A hydraulic rod closes a gripper jaw by pulling on an upright lug, 19 mm thick and 114 mm high, that stands out 125 mm from the jaw's welded side wall. The pull acts 91 mm from the wall and is 19 kN in every cycle and 22 kN at most, so the lug needs a pair of stiffeners on the side toward which it is pulled, where the wall runs on for 125 mm and about 200 mm stay free with the jaw closed. The stiffeners stand 76 mm apart, since the rod and the other jaw's rack pass between them. Yearly need: 160.

Without help the lug would bend at the wall by 22 kN × 91 mm = 2.0 kN m, or 291 MPa. That is too near the 345 MPa yield of S355 at this thickness for a welded joint loaded every cycle. With two ribs the same section sees about 19 MPa.

The rib is a gusset of 12.7 mm S355, laser-cut. It stands on the pulled side, so it works in compression and pushes into the wall. It is 117 mm wide, 8 mm short of the lug's edge to leave room for the weld, and 115 mm long along the wall. That ends 10 mm before the wall does, and is well inside the free 200 mm.

A 10 mm cut across the inner corner clears the bead between lug and wall. The tips are 12 mm lands that take a full weld.

CAD program (CadQuery, mm):

```python
"""Lug rib."""

import cadquery as cq

T2 = 2.66
T13 = 12.7
IDLER_MODULE = 3
IDLER_TEETH = 62


def pitch_r(module, teeth):
    return module * teeth / 2


SLEEVE_Y = pitch_r(IDLER_MODULE, IDLER_TEETH) - IDLER_MODULE - T2  # the side plates' outer faces
CYLINDER_Y = 178
LUG_OUT = CYLINDER_Y + 34
LUG_RIB_L = 115


def rib_section(width, height, land=12, relief=0):
    """A gusset with its square corner at the origin; the relief clears a weld bead."""
    corner = [(0, relief), (relief, 0)] if relief else [(0, 0)]
    return (
        cq.Workplane("XY")
        .polyline([*corner, (width, 0), (width, land), (land, height), (0, height)])
        .close()
    )


rib = rib_section(LUG_OUT - SLEEVE_Y - 8, LUG_RIB_L, relief=10).extrude(T13)

result = rib
```
